- Closes the gap under a robotic mower's tail, so that a shoe can't slide in toward the blade.
- Datum: the ground under the middle of the wheel axis; y back, z up, in mm.
- Fixed from below to the flat underside of the chassis at z = 138, which has pilots for 3.5 mm screws at (0, 179) and (±120.5, 147).
- The shell's lower edge is at z = 75 and follows an arc of radius 265 about (0, -62). The guard should carry on its line.
- The cutting deck moves up and down ahead of it, and its tail reaches y = 181.
- The blade's circle reaches y = 104 at the lowest cut.
- Pushed at by toes, and scraped by tufts and edging stones; wet grass, sun, frost.
- 30,000 a year.

Toes and stones will hit this edge, and wet grass will stick to it. Polypropylene bends before it breaks and takes no water, so I mould the guard in that. It must be an impact copolymer with a UV stabiliser: the plain grade turns brittle near 0 °C, and after long sun, and a toe or a stone would then crack it.

It's a curved channel with 2.5 mm walls. The inner wall hangs from the chassis down to z = 56, a narrow floor turns outward, and a lip rises to z = 74.6, just under the shell's edge. The inner wall stands at y = 189 in the middle, 85 mm behind the blade's circle and clear of the deck. Thirty-nine upright ribs stiffen the outer lip, and fourteen teeth stand on the inner wall.

Three ears, 3.8 mm thick and 24 mm wide, lie flat on the chassis and take the screws from below, so a broken guard can be changed alone. The walls lean for the mould, and so do both ends. A toe pushes at the bottom edge, some 80 mm under the ears; that strength has still to be tested.

The model, in FreeCAD:

```python
"""Rear guard. A ribbed edge under the tail, which keeps feet from the blade."""

import math
import FreeCAD as App
import Part
from FreeCAD import Vector

SIDES = (1, -1)
DRAFT = 1.0
SEAM_GAP = 0.4
TAIL_Y = 203
HEM_Z = 75
FLOOR_Z = 138
GUARD_R, GUARD_HALF, GUARD_Z, GUARD_W, GUARD_RIBS, GUARD_TEETH = 265, 38, 56, 14, 39, 14
GUARD_Y, GUARD_EARS, GUARD_EAR_R, GUARD_EAR_T = TAIL_Y - GUARD_R, (-30, 0, 30), 241, 3.8
MEDIUM = dict(pilot=2.8, clear=3.9, boss=7.6)  # ST3.5

UP = Vector(0, 0, 1)
CENTRE = Vector(0, GUARD_Y, 0)


def tan(degrees):
    return math.tan(math.radians(degrees))


def polygon(points):
    return Part.makePolygon(points + points[:1])


def rounded_rectangle(x0, x1, y0, y1, z, r):
    corners = [(x1 - r, y1 - r), (x0 + r, y1 - r), (x0 + r, y0 + r), (x1 - r, y0 + r)]
    arcs = [Part.makeCircle(r, Vector(x, y, z), UP, 90 * i, 90 * i + 90) for i, (x, y) in enumerate(corners)]
    edges = []
    for i, arc in enumerate(arcs):
        following = arcs[(i + 1) % 4]
        edges += [arc, Part.makeLine(arc.Vertexes[-1].Point, following.Vertexes[0].Point)]
    return Part.Wire(edges)


def pad(x0, x1, y0, y1, z0, z1, r, draft=DRAFT):
    """A block with corners of radius r, between those limits at z0, that narrows toward z1 by the draft."""
    less = abs(z1 - z0) * tan(draft)
    wires = [rounded_rectangle(x0 + inset, x1 - inset, y0 + inset, y1 - inset, z, max(r - inset, 0.3))
             for z, inset in ((z0, 0), (z1, less))]
    return Part.makeLoft(wires, True, True)


def bar(sections):
    """A ruled block through rectangles, each given as r0, r1, half width and z."""
    wires = [polygon([Vector(r0, -w, z), Vector(r1, -w, z), Vector(r1, w, z), Vector(r0, w, z)])
             for r0, r1, w, z in sections]
    return Part.makeLoft(wires, True, True)


def around(shape, count, start, span):
    """Copies of the shape, spread evenly about the guard's centre, with one at each end of the span."""
    copies = []
    for i in range(count):
        place = App.Placement(CENTRE, App.Rotation(UP, start + i * span / (count - 1)))
        copies.append(shape.transformed(place.toMatrix()))
    return copies


GUARD_TOP = HEM_Z - SEAM_GAP


def guard_screws():
    return [(GUARD_EAR_R * math.sin(math.radians(a)), GUARD_Y + GUARD_EAR_R * math.cos(math.radians(a))) for a in GUARD_EARS]


def guard_section(points, half):
    face = Part.Face(polygon([Vector(0, GUARD_Y + r, z) for r, z in points]))
    face.rotate(CENTRE, UP, -half)
    return face.revolve(CENTRE, UP, 2 * half)


def guard_ends(z0=GUARD_Z - 1):
    """Its ends lean a little, for the mould."""
    cuts = []
    for side in SIDES:
        turn = App.Rotation(UP, -side * GUARD_HALF)
        way = turn.multVec(Vector(0, 1, 0))
        across = turn.multVec(Vector(side, 0, 0))
        reach = 300
        start = CENTRE + way * (reach * 0.7)
        points = [(-0.6, z0), (0, GUARD_TOP), (-1.2, FLOOR_Z + 1), (20, FLOOR_Z + 1), (20, z0)]
        face = Part.Face(polygon([start + across * p + UP * z for p, z in points]))
        cuts.append(face.extrude(way * (reach * 0.3)))
    return cuts


outer, inner, wall = GUARD_R - 2, GUARD_R - GUARD_W, 2.5
lean = (FLOOR_Z - GUARD_Z) * tan(DRAFT)

guard = guard_section([(inner, GUARD_Z), (outer - 2.5, GUARD_Z), (outer, GUARD_TOP), (outer - wall, GUARD_TOP),
                       (outer - wall - 2.2, GUARD_Z + wall), (inner + wall, GUARD_Z + wall),
                       (inner + wall - lean, FLOOR_Z), (inner - lean, FLOOR_Z)], GUARD_HALF + 1)
rib = bar([(outer - 3.2, outer - 1, 1.6, GUARD_Z + 1), (outer - 1, GUARD_R, 2, GUARD_TOP)])
tooth = bar([(inner - 3, inner + 1, 0.8, GUARD_Z + 0.5), (inner - lean - 3, inner - lean + 1, 1.6, FLOOR_Z)])
ear = pad(GUARD_EAR_R - 7, inner - lean + 1.5, -12, 12, FLOOR_Z, FLOOR_Z - GUARD_EAR_T, 1)

ribs = around(rib, GUARD_RIBS, 90 - GUARD_HALF + 1, 2 * GUARD_HALF - 2)
teeth = around(tooth, GUARD_TEETH, 90 - GUARD_HALF + 3, 2 * GUARD_HALF - 6)
ears = around(ear, len(GUARD_EARS), 90 + GUARD_EARS[0], GUARD_EARS[-1] - GUARD_EARS[0])
for group in (ribs, teeth, ears):
    guard = guard.multiFuse(group).removeSplitter()

holes = [Part.makeCylinder(MEDIUM["clear"] / 2, GUARD_EAR_T + 2, Vector(x, y, FLOOR_Z - GUARD_EAR_T - 1)) for x, y in guard_screws()]
for tool in guard_ends() + holes:
    guard = guard.cut(tool)

result = guard.removeSplitter()
Part.show(result)
```
